Design the arm between a column clamp and a tilting head. Datum: the clamp's flat face (x = 0), the column's axis (y = 0, 30 mm behind that face) and the clamp's underside (z = 0); forward is −y, in mm.

- Clamp: 36 wide, 38 high; four M5 screws at y = ±8, z = 6 and 32; two 4 × 12 dowels at y = ±8, z = 19, half in each part.
- Pivot: shoulder screw, 8 mm with M6 × 9 thread, at (−64, −7).
- Lock: M6 bolt at (−101.5, 30.5), with a wing nut on the clamp's side.
- At both points a spacer with an 11.04 × 3 spigot is pressed in from the head's side, and the screw's shoulder seats 3.2 below that face.
- End stop: a 5 mm pin at z = −7, reaching 33.5 from the column's axis, must meet the x = 0 face at y = +15 and −15.

The head passes 3 mm away. Loads: 5 N m about the column, 3 N m about the pivot. Workshop, 200 a year.

Everything lies in one plane, so the arm is a flat plate of 6061, milled and anodised. Outline, screw holes and both spacer seats are cut in one clamping, which keeps pivot and lock at their true distance. The dowel holes follow from the other side.

The plate is 10 mm thick. The M5 heads sink 5.5 mm, flush for the passing head, and 6.8 mm remain under the pivot's seat for its M6 thread. The spacer seats are 11 mm across and 3.2 mm deep, so each spacer stops on its flange, and the shoulder screw stops on the seat's floor.

The plate is 64 mm high, from the clamp's top down to z = −26, which takes in the pivot and gives the stop pin a face to meet. For the same reason it runs back to y = +18. At the clamp's edge, 5 N m bends a section of 64 by 10 mm with 5 MPa. The front lower corner is cut off at a slope.

CAD program (FreeCAD, mm):

```python
"""Arm."""

from math import cos, radians, sin

import FreeCAD as App
import Part
from FreeCAD import Vector

LEFT = Vector(-1, 0, 0)
RIGHT = Vector(1, 0, 0)
CLEARANCE = {3: 3.4, 4: 4.5, 5: 5.5, 6: 6.6}
COUNTERBORE = {3: 6.5, 4: 8, 5: 9.5, 6: 11}

CLAMP_W = 36
CLAMP_H = 38
ARM_SCREWS, ARM_SUNK = [(y, z) for z in (6, 32) for y in (-8, 8)], 5.5
DOWEL_D, DOWEL_L = 4, 12
ARM_DOWELS = [(y, CLAMP_H / 2) for y in (-8, 8)]
ARM_T, ARM_FRONT, ARM_H, ARM_NOSE = 10, -111, 64, (18, 16)
PIVOT_D = 6
PIVOT_Y, PIVOT_Z = -64, -7  # from the column's axis and the clamp's underside
TILT_RANGE = 45
LOCK_R = 53
LOCK_AT = (PIVOT_Y - LOCK_R * sin(radians(TILT_RANGE)), PIVOT_Z + LOCK_R * cos(radians(TILT_RANGE)))
SPACER_SPIGOT = (11, 3)
SPACER_SEAT = 3.2


def outline(corners):
    """A polygon; a third number rounds that corner."""
    points = [Vector(0, y, z) for y, z, r in corners]
    return Part.Face(Part.makePolygon(points + points[:1]))


def bore(point, up, d, depth):
    return Part.makeCylinder(d / 2, depth, point, up * -1)


def counterbored(point, up, d, depth, cbore):
    return [bore(point, up, d, depth), bore(point, up, *cbore)]


def dowel_hole(point, up):
    """A blind reamed hole, drilled one millimetre past the reamer."""
    depth = DOWEL_L / 2
    return [bore(point, up, DOWEL_D, depth), bore(point, up, DOWEL_D - 0.2, depth + 1)]


ARM_CORNERS = [
    (ARM_FRONT + ARM_NOSE[0], CLAMP_H - ARM_H, 6),
    (CLAMP_W / 2, CLAMP_H - ARM_H, 1.5),
    (CLAMP_W / 2, CLAMP_H, 1.5),
    (ARM_FRONT, CLAMP_H, 6),
    (ARM_FRONT, CLAMP_H - ARM_NOSE[1], 6),
]

arm = outline(ARM_CORNERS).extrude(Vector(ARM_T, 0, 0))
for y, z, r in ARM_CORNERS:
    middle = Vector(ARM_T / 2, y, z)
    arm = arm.makeFillet(r, [e for e in arm.Edges if e.CenterOfMass.distanceToPoint(middle) < 0.01])

holes = []
for y, z in ARM_SCREWS:
    holes += counterbored(Vector(ARM_T, y, z), RIGHT, CLEARANCE[5], ARM_T, (COUNTERBORE[5], ARM_SUNK))
spacer = (SPACER_SPIGOT[0], SPACER_SEAT)
holes += counterbored(Vector(ARM_T, PIVOT_Y, PIVOT_Z), RIGHT, PIVOT_D, ARM_T, spacer)
holes += counterbored(Vector(ARM_T, *LOCK_AT), RIGHT, CLEARANCE[6], ARM_T, spacer)
for y, z in ARM_DOWELS:
    holes += dowel_hole(Vector(0, y, z), LEFT)

for hole in holes:
    arm = arm.cut(hole)

result = arm
Part.show(result)
```
